- Encloses a joint's motor and angle sensor against fingers and knocks.
- Datum: joint axis; z = 0 at the output arm, outboard positive; y toward the upper link; angles from y toward x.
- Housing: reaches 45.5 mm from the axis, up to z 36. Screws: M3 radially at ±120°, z 21, on 40 mm radius; M3 axially at y 66, z 17.
- Stop ring, under the housing, z 4 to 7: its lugs reach 49 mm from the axis, and the rubber buffers under them 48.5 mm, down to z 1.
- Motor: 68 mm across, up to z 77.5.
- Sensor: 22 mm across, centred 60.55 mm out at 45°, z 7 to 21.
- Link lug: 45 mm wide, up to z 17, passing out along y.
- Cable fitting: 15 mm hole at x −18, y 74, z 36, facing −15°. The lead arrives with its plug fitted.
- A flat guard below is screwed on at (51.5, 12.6) and (28.5, 62), z 0.2.
- Stand out no more than 90 mm.
- 90 a year.

A round drum would have to clear the sensor all the way round, over 71 mm in radius. I keep the drum at 51 mm and let an egg-shaped bulge stand out over the sensor and the cable fitting. It fades away toward the top, where only the motor is left.

This shape, with inner posts and a side port, would need a complex mould, and 90 a year don't pay for one. It is laser-sintered in PA12 with a 1.5 mm wall.

The cover ends at z 82, and its inner face clears the motor by 2.4 mm. The screws sit at the bottom of 6.4 mm wells. Two posts take the guard's screws; a web ties the one at y 62 to the wall. A 7 mm slot runs from the port down to the lug's opening, so a lead with its plug on can be laid in sideways.

CAD program (CadQuery, mm):

```python
"""Cover A."""

import math
import cadquery as cq

HOUSING_R = 40
LUG_W = 45
LUG_END = 92
LUG_TOP = 17
SEAT_START = 46
POT_ANGLE = 45
COVER_ROWS = [(0.8, 51.2, 1), (11, 51.2, 1), (21, 51, 0.99), (31, 50.6, 0.88), (41, 49.9, 0.62), (51, 49.1, 0.32), (61, 48.3, 0.1), (71, 47.6, 0.01), (82, 47, 0)]
COVER_RIM, COVER_TOP = COVER_ROWS[0][0], COVER_ROWS[-1][0]
EGG = [(50, 0, 27), (53, POT_ANGLE, 24)]  # distance, angle and radius of its two lobes
COVER_WALL, COVER_EDGE, COVER_DISH_D, COVER_DISH = 1.5, 5, 74, 0.6
COVER_SCREW_Z, COVER_SCREW_ANGLES, COVER_SEAT_R = 21, (-120, 120), 47
COVER_POST, COVER_POST_SEAT = (0, 66), 20
PORT, PORT_ANGLE, PORT_BOSS_D, PORT_D = (-18, 74, 36), -15, 25, 15
PORT_SLOT = 7  # the plugged lead is laid in through it
GUARD_Z = 0.2
GUARD_SCREWS = [(51.5, 12.6), (28.5, 62)]
GUARD_WEB_W, GUARD_WEB_ANGLE = 6, 25  # a web joins the post of the guard's upper screw to the cover's wall
WALL, BOSS_D, WELL_D, PILOT_D = 2.5, 8, 6.4, 2.3  # sintered pieces; pilot of a 2.9 screw
CLEAR = {3: 3.4, 4: 4.5, 5: 5.5, 6: 6.6}


def sin(degrees):
    return math.sin(math.radians(degrees))


def cos(degrees):
    return math.cos(math.radians(degrees))


def polar(r, angle):
    return r * sin(angle), r * cos(angle)


def discs(points, d, z0, z1):
    return cq.Workplane("XY", origin=(0, 0, z0)).pushPoints(points).circle(d / 2).extrude(z1 - z0)


def strip(width, y0, y1, z0, z1):
    return cq.Workplane("XY", origin=(0, (y0 + y1) / 2, z0)).rect(width, y1 - y0).extrude(z1 - z0)


def radial(r, angle, d, length):
    """A cylinder that points outward at the height of the cover's screws."""
    plane = cq.Plane(origin=(*polar(r, angle), COVER_SCREW_Z), normal=(*polar(1, angle), 0))
    return cq.Workplane(plane).circle(d / 2).extrude(length)


def egg_section(z, radius, out, wall=0):
    """The taut outline round the drum and its two lobes."""
    lobes = [((0, 0), radius), *[(polar(far * out, angle), radius + (r - radius) * out) for far, angle, r in EGG]]
    reach = [max(x * sin(a) + y * cos(a) + r for (x, y), r in lobes) - wall for a in range(360)]
    points = [(*polar(min(reach[(a + k) % 360] / cos(k) for k in range(-60, 61)), a), z) for a in range(180, 540, 10)]
    spline = cq.Edge.makeSpline([cq.Vector(*p) for p in points], periodic=True, parameters=list(range(len(points) + 1)))
    return cq.Wire.assembleEdges([spline])


def egg(wall=0):
    rows = list(COVER_ROWS)
    if wall:
        rows[0], rows[-1] = (COVER_RIM - 1, *rows[0][1:]), (COVER_TOP - wall - COVER_DISH, *rows[-1][1:])
    top, rim, edge = rows[-1][0], rows[-1][1] - wall + 1.5, COVER_EDGE + 1 - wall
    body = cq.Workplane(obj=cq.Solid.makeLoft([egg_section(*row, wall) for row in rows]))
    profile = (
        cq.Sketch()
        .push([(rim - (edge + 1) / 2, top + (1.2 - edge) / 2)])
        .rect(edge + 1, edge + 0.8)
        .reset()
        .push([(rim - edge - 0.4, top - edge + 0.2)])
        .circle(edge, mode="s")
        .reset()
    )
    # rounds the face's edge
    return body.cut(cq.Workplane("XZ").placeSketch(profile).revolve(360, (0, 0, 0), (0, 1, 0)))


PORT_PLANE = cq.Plane(origin=PORT, normal=(*polar(1, PORT_ANGLE), 0))


def make_cover_a():
    """Right knee, right ankle and left hip."""
    web = (
        strip(GUARD_WEB_W, 0, BOSS_D, COVER_RIM, LUG_TOP)
        .rotate((0, 0, 0), (0, 0, 1), -GUARD_WEB_ANGLE)
        .translate((*GUARD_SCREWS[1], 0))
    )
    inside = (
        egg(COVER_WALL)
        .cut(discs([COVER_POST], BOSS_D + 1, LUG_TOP, COVER_TOP))
        .cut(discs(GUARD_SCREWS, BOSS_D - 1, COVER_RIM, LUG_TOP))
        .cut(web)
    )
    for a in COVER_SCREW_ANGLES:
        inside = inside.cut(radial(HOUSING_R, a, BOSS_D + 2, 2 * BOSS_D))

    port_boss = cq.Workplane(PORT_PLANE).circle(PORT_BOSS_D / 2).extrude(-PORT_BOSS_D)
    port_well = (
        cq.Workplane(PORT_PLANE)
        .workplane(offset=-WALL - PORT_BOSS_D)
        .circle(PORT_BOSS_D / 2 - COVER_WALL)
        .extrude(PORT_BOSS_D)
    )
    port_slot = (
        strip(PORT_SLOT, -PORT_D, WALL, LUG_TOP - 1, PORT[2])
        .rotate((0, 0, 0), (0, 0, 1), -PORT_ANGLE)
        .translate((*PORT[:2], 0))
    )
    cover = (
        egg()
        .union(port_boss)
        .cut(inside)
        .union(discs(GUARD_SCREWS, BOSS_D - 1.5, GUARD_Z, COVER_RIM + 1))
        .cut(port_well)
        .cut(discs([(0, 0)], COVER_DISH_D, COVER_TOP - COVER_DISH, COVER_TOP + 1))
        .cut(strip(LUG_W + 1.5, SEAT_START, LUG_END, COVER_RIM - 1, LUG_TOP))
        .cut(port_slot)
        .cut(discs([COVER_POST], WELL_D, COVER_POST_SEAT, COVER_TOP))
        .cut(cq.Workplane(PORT_PLANE).circle(PORT_D / 2).extrude(-2 * WALL))
        .cut(discs([COVER_POST], CLEAR[3], LUG_TOP - 1, LUG_TOP - 1 + BOSS_D))
        .cut(discs(GUARD_SCREWS, PILOT_D, GUARD_Z, GUARD_Z + 10))
    )
    for a in COVER_SCREW_ANGLES:
        cover = cover.cut(radial(HOUSING_R - 1, a, CLEAR[3], 2 * BOSS_D))
        cover = cover.cut(radial(COVER_SEAT_R, a, WELL_D, BOSS_D))
    return cover


result = make_cover_a()
```
